The drive wheel of a robot vacuum needs a hub that joins its tyre to the axle. The datum is the axle's shoulder, 5 mm across; inboard is toward the robot's middle.

From the shoulder a knurled steel stub, 4 mm in diameter, reaches 8 mm inboard. The tyre is a soft thermoplastic moulded straight onto the hub. It is 68 mm outside and 60 mm inside, and runs from 2.2 mm outboard to 13.8 mm inboard. Just outboard of the shoulder, with 0.2 mm between, ends a fixed bearing boss 16.4 mm across. It belongs to the gear arm, whose back stands 3.2 mm outboard.

The wheel carries 16 N, three times that in knocks, and up to 0.6 N m when it stalls. Wet floors and grit are normal. We use 200,000 hubs a year.

The bearing boss reaches into the wheel, so the hub is a cup: a 2 mm disc on the inboard side, a 1.9 mm rim, and its open side toward the arm. This brings the bearing 2 mm nearer to the tyre's middle than a flat-faced hub would allow.

ABS is stiff enough, bonds with a suitable soft thermoplastic, and moulds in a plain two-plate tool, since everything draws along the axle.

An 8 mm boss stands in the middle and ends at the axle's shoulder. Its 3.96 mm bore is pressed over the knurl. At 0.6 N m the knurl carries 300 N over about 100 mm², or 3 MPa. A short chamfer leads the stub in, and a hole from the back keeps the boss from becoming a thick lump.

Six ribs, 1.3 mm thick and 7 mm high, carry load from rim to boss and stay well below the bearing. Their corners are rounded, R1 upright and R0.5 at the disc.

CAD program (build123d, mm):

```python
"""Wheel hub. z runs outboard from the gear arm's back, so the axle's shoulder lies at z = -3.2."""

import functools
import math
from build123d import *

DRAFT = 0.6
CORNER_R, ROOT_R = 1, 0.5  # inside corners between walls, and at the roots of ribs and bosses
WHEEL_W = 16
RIM_D = 60
CASE_PLATE = 2
BUSH_L = 5


def rect(x0, x1, y0, y1, r=0):
    with BuildSketch() as sketch:
        with Locations(((x0 + x1) / 2, (y0 + y1) / 2)):
            Rectangle(abs(x1 - x0), abs(y1 - y0))
        if isinstance(r, tuple):  # one radius at the left, one at the right
            fillet(sketch.vertices().group_by(Axis.X)[0], r[0])
            fillet(sketch.vertices().group_by(Axis.X)[-1], r[1])
        elif r:
            fillet(sketch.vertices(), r)
    return sketch.sketch


def discs(d, spots=((0, 0),)):
    with BuildSketch() as sketch:
        with Locations(*spots):
            Circle(d / 2)
    return sketch.sketch


def prism(sketch, start, end, taper=DRAFT, on=Plane.XY):
    """The sketch extruded from start to end along the plane's normal, narrowing on the way by the taper."""
    way = on.z_dir * math.copysign(1, end - start)
    solids = [Solid.extrude(face, way * abs(end - start)) for face in (on.offset(start) * sketch).faces()]
    if taper:
        sides = lambda solid: [face for face in solid.faces() if abs(face.normal_at().dot(way)) < 0.5]
        solids = [solid.draft(sides(solid), Plane(on.offset(start).origin, z_dir=way), taper) for solid in solids]
    return Part(solids)


def pad(sketch, start, end, taper=DRAFT, on=Plane.XY):
    add(prism(sketch, start, end, taper, on))


def pocket(sketch, start, end, taper=DRAFT, on=Plane.XY):
    add(prism(sketch, start, end, taper, on), mode=Mode.SUBTRACT)


def pierce(sketch, start, end, on=Plane.XY):
    pocket(sketch, start, end, 0, on)


def inside_corners(piece, *heights):
    """The edges where two faces meet in a hollow; with heights, only those that lie level at one of them."""
    normals, corners = {}, ShapeList()
    for face in piece.faces():
        for edge in face.edges():
            if not heights or any(all(abs((edge @ t).Z - z) < 0.01 for t in (0, 0.5, 1)) for z in heights):
                normal = face.normal_at(edge @ 0.5)
                if edge in normals and normal.cross(edge % 0.5).dot(normals[edge]) > 0.5:
                    corners.append(edge)
                normals[edge] = normal
    return corners


def upright(edges):
    return [edge for edge in edges if abs((edge @ 1 - edge @ 0).Z) > 5]


WHEEL_AT = (-1 - WHEEL_W, -1)  # the wheel's inboard and outboard faces, along z
AXLE_STUB_D = 4
AXLE_SHOULDER = CASE_PLATE - BUSH_L - 0.2
AXLE_TIP = AXLE_SHOULDER - 8


@functools.cache
def make_wheel_hub():
    back, face = WHEEL_AT
    with BuildPart() as hub:
        pad(discs(RIM_D), back, face)
        pocket(discs(RIM_D - 3.8), face, back + 2)
        pad(discs(8), back + 2, AXLE_SHOULDER)
        for k in range(6):
            pad(Rot(0, 0, 60 * k) * rect(3, RIM_D / 2 - 1.2, -0.65, 0.65), back + 2, back + 9)
        fillet(upright(inside_corners(hub)), CORNER_R)
        fillet(inside_corners(hub, back + 2), ROOT_R)
        pierce(discs(AXLE_STUB_D - 0.04), AXLE_SHOULDER, AXLE_TIP - 0.5)  # pressed over the axle's knurl
        pocket(discs(AXLE_STUB_D + 0.4), AXLE_SHOULDER, AXLE_SHOULDER - 0.6, 25)  # lead-in
        pocket(discs(AXLE_STUB_D), back, AXLE_TIP - 2.5)
    return hub.part


result = make_wheel_hub()
```
